- Replaceable face on a shuttle cart's corner; it meets the steel face of the lane's end buffer.
- Datum: x outward from the cart's side plate, z up from the rails' underside.
- Backed by an L-shaped steel block: x from 0 to 35 for z from 27 to 112, and x from 35 to 106 for z from 58 to 112.
- M4 threads in the block, 8 mm deep, at x = 92, z = 102 and x = 29, z = 98.
- The block has an open pocket from x = 41 outward, z from 68 to 91. A guide roller in it comes within 3 mm of the plate's back.
- A distance laser looks out of the pocket at x = 51.5, z = 79.5.
- Buffer face: flat, x from 8 to 110, z from 54 to 134.
- Blow: about 9 kN at 0.8 m/s, more in a runaway at 1.02 m/s.
- 600 a year.

The block behind takes the blow, so the plate only has to be hard-wearing, flat and cheap to change. Laser-cut S235 of 4 mm does that, in the block's own L outline with 2 mm corners.

The buffer must meet a flat face, so both M4 screws are countersunk; the heads need 2.5 mm of the 4 mm. They carry no part of the blow and only hold the plate on.

The laser needs a way out. The window is 58 by 21 mm, starting at x = 41, and leaves a 1 mm rim over the pocket's upper and lower edges. A 7 mm bar closes it on the rail side. The plate's back is flat, so the roller keeps its 3 mm. Tumbling takes off the laser's burr before the powder coat.

CAD program (CadQuery, mm):

```python
"""Strike plate. Here y is the brief's z; the back lies on the block at z = 0, and the buffer meets the face at z = 4."""

import cadquery as cq

HULL_W = 744
SHOULDER_Z = 113
SIDE_X = HULL_W / 2
CLEAR = {3: 3.4, 4: 4.5, 6: 6.6, 8: 9, 10: 11}
BLOCK_W = 106
BLOCK_LEG = 35
BLOCK_Z = 27
BLOCK_ARM_Z = 58
BLOCK_TOP = SHOULDER_Z - 1
STRIKE_T = 4
POCKET_X = 413
POCKET_Z = 79.5
STRIKE_WINDOW = (58, 21)
STRIKE_SCREWS = [(464, 102), (401, 98)]


def sink_d(d):
    return 2.24 * d  # ISO 10642 head


def block_outline():
    """The L of a corner block, from the side plate's outer face."""
    return (
        cq.Workplane("XY")
        .polyline([(0, BLOCK_Z), (BLOCK_LEG, BLOCK_Z), (BLOCK_LEG, BLOCK_ARM_Z), (BLOCK_W, BLOCK_ARM_Z), (BLOCK_W, BLOCK_TOP), (0, BLOCK_TOP)])
        .close()
    )


BLOCK_SCREWS = [(x - SIDE_X, z) for x, z in STRIKE_SCREWS]


def strike_plate():
    """Its screws lie flush, so that the buffer plate meets a flat face; the right one has the window for the lane-end laser."""
    plate = block_outline().extrude(STRIKE_T).edges("|Z").fillet(2)
    window = (
        cq.Workplane("XY")
        .center(POCKET_X - SIDE_X + STRIKE_WINDOW[0] / 2, POCKET_Z)
        .rect(*STRIKE_WINDOW)
        .extrude(STRIKE_T)
        .edges("|Z")
        .fillet(2)
    )
    return (
        plate.cut(window)
        .faces(">Z")
        .workplane(origin=(0, 0, 0))
        .pushPoints(BLOCK_SCREWS)
        .cskHole(CLEAR[4], sink_d(4), 90)
    )


result = strike_plate()
```
